A plastic flap closes the middle of a pallet truck's drive end, and this part holds it by two M6 screws, 110 mm either side of the centreline and 283 mm above the floor. It is carried only by the end of a 20 mm thick upright steel web on the centreline, which is 28 mm high there (268 to 296 mm above the floor) and can be cut back to suit. Knees and feet push on the flap with up to 200 N at either screw, the fitter reaches the screws only from outside, and the yearly need is 400.

Two screws 220 mm apart on a 20 mm web call for a simple crossbar, welded at its middle. It is laser-cut from S235, which welds readily to the web.

The bar is 250 mm long, 27 mm high and 6 mm thick. A push of 200 N at one screw acts 100 mm from the web's side. That is 20 N m on 27 x 6² / 6 = 162 mm³, or 123 MPa, about half the yield strength. The height stays within the web's 28 mm end, so the bar is backed over its full height.

The screws go into threads in the bar itself, since nobody can hold a nut behind it. Six millimetres give an M6 screw one diameter of thread, enough for a light cover. The corners have 4 mm radii. Powder coating follows welding.

The model, in CadQuery:

```python
"""Flap bar. z = 0 is the screws' height, 283 above the floor; x = 0 is the face toward the flap, and y = 0 the centreline."""

import cadquery as cq

FLAP_HOLES = [(-110, 283), (110, 283)]
END = cq.Plane.named("YZ")

result = (
    cq.Workplane(END)
    .center(0, -0.5)
    .rect(250, 27)
    .extrude(6)
    .edges("|X")
    .fillet(4)
    .cut(cq.Workplane(END).pushPoints([(y, 0) for y, z in FLAP_HOLES]).circle(6 / 2).extrude(6))
)
```
